The outside of a mower's drive wheel needs a cover that looks finished, hides the structure and leaves the axle nut within reach.

Positions are along the axle, outward from the tyre's inner side:

- Wheel dish: floor at 6.5, radius 77.2 with a 1.2 corner at the floor; rim edge at 31.
- Wheel ribs and hub reach 19.5, out to radius 45.
- Three fixing points in the floor at radius 52, 120° apart, screwed from behind.
- Axle nut and thread: within radius 9, up to 31.5; a socket must pass.
- Snap-in hub cap: radius 25 with a bead 0.6 high from 21.1 to 22.47, its foot at 19.5.
- It carries no drive load, only knocks and a pressure washer.
- Full sun for years. 40,000 a year.

ASA keeps its colour in the sun and moulds with a good surface, and this part is mostly surface.

An outer ring of radius 76.6 stands on the dish's floor and fills it up to the rim, with 0.6 mm of play at the foot. Its foot has a 0.6 mm chamfer, which just clears the dish's corner radius. An inner ring leaves the nut open and has a recess behind its lip for the hub cap's bead.

Six spokes join the rings and dip toward the hub. They are hollow from behind with walls of about 1.9 mm, since solid ones would sink on the visible side. Their undersides start at 20, which is 0.5 mm above the wheel's ribs.

Three of the spokes lie over the fixing points. Posts run down inside them to the floor and take the screws from behind, so no screw shows. Their holes are 23 mm deep, which leaves 1.9 mm under the face. Holes of 16 mm would leave a plug 6 mm thick and 9 mm long behind the visible face, which would sink as a solid spoke would. The mould's pins for these holes are slender, 2.4 mm thick at the root, so they must be inserts that can be changed. Near the top the posts still merge with the spokes' side walls, about 3.5 mm thick in all, so the first mouldings must be looked at there for sinks. Between the spokes the mould halves shut on each other, and the openings need no slides.

The part in FreeCAD (millimetres):

```python
"""Wheel face."""

import math
import FreeCAD as App
import Part
from FreeCAD import Vector

SMALL = 2.9
PILOT = {SMALL: 2.3}
TYRE_WIDE = 32
FACE_R = 76.6
CAP_R = 25
SPOKES = 6
WEB_Z, HUB_Z = (3.5, 6.5), 19.5  # measured from the tyre's inner side
FACE_SCREWS_R, FACE_LEAD_IN = 52, 0.6
UP = Vector(0, 0, 1)


def along(x):
    """The plane at x, with u = y and v = z."""
    return lambda p: Vector(x, p.x, p.y)


def rounded(corners, inset, plane):
    """A closed outline through corners (u, v, radius), moved in by inset."""
    points = [Vector(c[0], c[1], 0) for c in corners]
    hand = math.copysign(1, sum(a.cross(b).z for a, b in zip(points, points[1:] + points[:1])))
    bends = []
    for k, corner in enumerate(corners):
        come = (points[k] - points[k - 1]).normalize()
        go = (points[(k + 1) % len(points)] - points[k]).normalize()
        turn = math.atan2(come.cross(go).z, come.dot(go))
        left = Vector(-come.y - go.y, come.x + go.x, 0).normalize()
        tip = points[k] + left * (hand * inset / math.cos(turn / 2))
        radius = max(corner[2] - inset * hand * math.copysign(1, turn), 0.3) if corner[2] else 0
        leg, sag = radius * abs(math.tan(turn / 2)), radius * (1 / math.cos(turn / 2) - 1)
        bends.append([plane(p) for p in (tip - come * leg, tip + left * math.copysign(sag, turn), tip + go * leg)])
    edges = []
    for bend, after, corner in zip(bends, bends[1:] + bends[:1], corners):
        if corner[2]:
            edges.append(Part.Arc(*bend).toShape())
        edges.append(Part.LineSegment(bend[2], after[0]).toShape())
    return Part.Wire(edges)


def post(d, start, end, x=0.0, y=0.0, draft=0.0):
    """A round pin or hole, d across at start; it narrows by the draft toward end."""
    length = end - start
    return Part.makeCone(d / 2, d / 2 - length * math.tan(math.radians(draft)), length, Vector(x, y, start), UP)


def pilot(screw, mouth, end, x=0.0, y=0.0):
    """A moulded hole for a thread-forming screw."""
    return post(PILOT[screw] + 0.12, mouth - 1, end, x, y, 0.6)


def turned(profile):
    """A body of revolution about z through corners (r, z) or (r, z, radius)."""
    outline = rounded([(*c, 0)[:3] for c in profile], 0, along(0))
    return Part.Face(outline).revolve(Vector(0, 0, 0), UP, 360)


def polar(radius, count, first=0.0):
    return [(radius * math.cos(a), radius * math.sin(a)) for a in (math.radians(first + 360 * k / count) for k in range(count))]


def spun(shape, angles):
    return [shape.rotated(Vector(0, 0, 0), UP, a) for a in angles]


SPOKE_ANGLES = [90 + 360 * k / SPOKES for k in range(SPOKES)]
FACE_SCREWS = polar(FACE_SCREWS_R, 3, 90)
RIM_TOP = TYRE_WIDE - 1


def spoke(inset):
    def section(x, top, wide):
        return rounded([(-wide, HUB_Z - 4, 0), (wide, HUB_Z - 4, 0), (5, top - 4, 0), (4, top, 0), (-4, top, 0), (-5, top - 4, 0)], inset, along(x))
    normal = Vector(-1, 0, 2).normalize()
    dip = Vector(CAP_R + 13, 0, TYRE_WIDE) - normal * inset  # it falls toward the hub
    bar = Part.makeLoft([section(CAP_R - 3, TYRE_WIDE + 0.5, 11), section(FACE_R + 2, TYRE_WIDE - 1.5, 14)], True, True)
    return bar.cut(Part.makeCylinder(100, 50, dip, normal))


base, foot = HUB_Z + 0.5, WEB_Z[1]
rim = turned([(FACE_R - 2.2, foot), (FACE_R - FACE_LEAD_IN, foot), (FACE_R, foot + FACE_LEAD_IN), (FACE_R - 0.3, RIM_TOP, 0.4), (FACE_R - 2.2, RIM_TOP, 0.4), (FACE_R - 2.45, base)])
hub = turned([(CAP_R + 1.2, base), (CAP_R + 3.4, base), (CAP_R + 2.8, TYRE_WIDE - 3.5, 1), (CAP_R + 0.4, TYRE_WIDE - 3.5), (CAP_R + 0.2, base + 2.5), (CAP_R + 1.2, base + 2.5)])

between = turned([(CAP_R + 1.8, base), (FACE_R - 1.2, base), (FACE_R - 1.2, 40), (CAP_R + 1.8, 40)])
hollow = turned([(CAP_R + 3.5, base - 1), (FACE_R - 2.55, base - 1), (FACE_R - 2.9, 40), (CAP_R + 3.9, 40)])
room = spoke(1.9).common(hollow)
room = room.makeFillet(1, [e for e in room.Edges if e.BoundBox.ZMax > base - 1 + 0.1])
spokes = spun(spoke(0).common(between).cut(room), SPOKE_ANGLES)

posts = [post(5.6, foot, TYRE_WIDE - 1, x, y, -0.6) for x, y in FACE_SCREWS]
pilots = [pilot(SMALL, foot, foot + 23, x, y) for x, y in FACE_SCREWS]  # so deep that no thick plug sinks behind the visible face

face = rim.multiFuse([hub] + spokes + posts)
face = face.cut(Part.makeCompound(pilots)).removeSplitter()

result = face
Part.show(result)
```
